At the back of a microscope objective, light leaves through the open end of the barrel. This part frames that opening: it lets the image light out and stops stray light from the barrel wall.

Datum is the barrel's rear end face, positive inward. The barrel has an internal M21 x 0.5 thread. A locking ring inside it ends at +4, and this part goes in behind that, without standing out past the end face.

The light is a parallel beam 9 mm in diameter. Beams from the edge of the field lean by up to 0.055 rad, from a pupil no more than 25 mm ahead of the +4 plane. It carries no load but must stay put, and it has to come out for service. Build rate is 1,500 a year.

The opening comes from the beam. Leaning beams spread by 0.055 × 25 = 1.4 mm on each side, so the light is at most 11.8 mm wide here. I bore 12 mm, which passes all of it and little else.

That diameter is kept for only 0.5 mm of length. Behind it the bore opens as a cone to 17 mm, because a long straight bore would catch light at a grazing angle and send it on to the image. The whole surface is blackened as well.

The ring is 3.5 mm long, so against the locking ring it sits 0.5 mm inside the end face. It is threaded over its full length with 0.4 mm starting chamfers. The rim left outside the cone is wide enough for two milled spanner slots, 1.5 mm wide and 0.8 mm deep. C360 brass, turned, matches the rest of the threaded work.

The model, in CadQuery:

```python
"""Rear stop. Z = 0 is the face that meets the locking ring, at +4 in the barrel; z runs outward, to the slotted face at +0.5."""

import cadquery as cq

START = 0.4
SPANNER_W, SPANNER_DEEP = 1.5, 0.8
RING_THREAD = 21
STOP_L, STOP_D, STOP_MOUTH, STOP_LAND = 3.5, 12, 17, 0.5
KNURL_D = 34


def threaded(d, length):
    """An outside that is threaded from end to end."""
    return [(d - 2 * START, 0), (d, START), (d, length - START), (d - 2 * START, length)]


def section(outside, inside):
    """Half section of a turned piece. Outlines are (diameter, z)."""
    return cq.Workplane("XZ").polyline([(d / 2, z) for d, z in outside + inside[::-1]]).close()


STOP_OUT, STOP_IN = threaded(RING_THREAD, STOP_L), [(STOP_D, 0), (STOP_D, STOP_LAND), (STOP_MOUTH, STOP_L)]

ring = section(STOP_OUT, STOP_IN).revolve(360, (0, 0, 0), (0, 1, 0))
spanner_slot = (
    cq.Workplane("XY", origin=(0, 0, STOP_L))
    .rect(KNURL_D, SPANNER_W)
    .extrude(-SPANNER_DEEP)
)

result = ring.cut(spanner_slot)
```
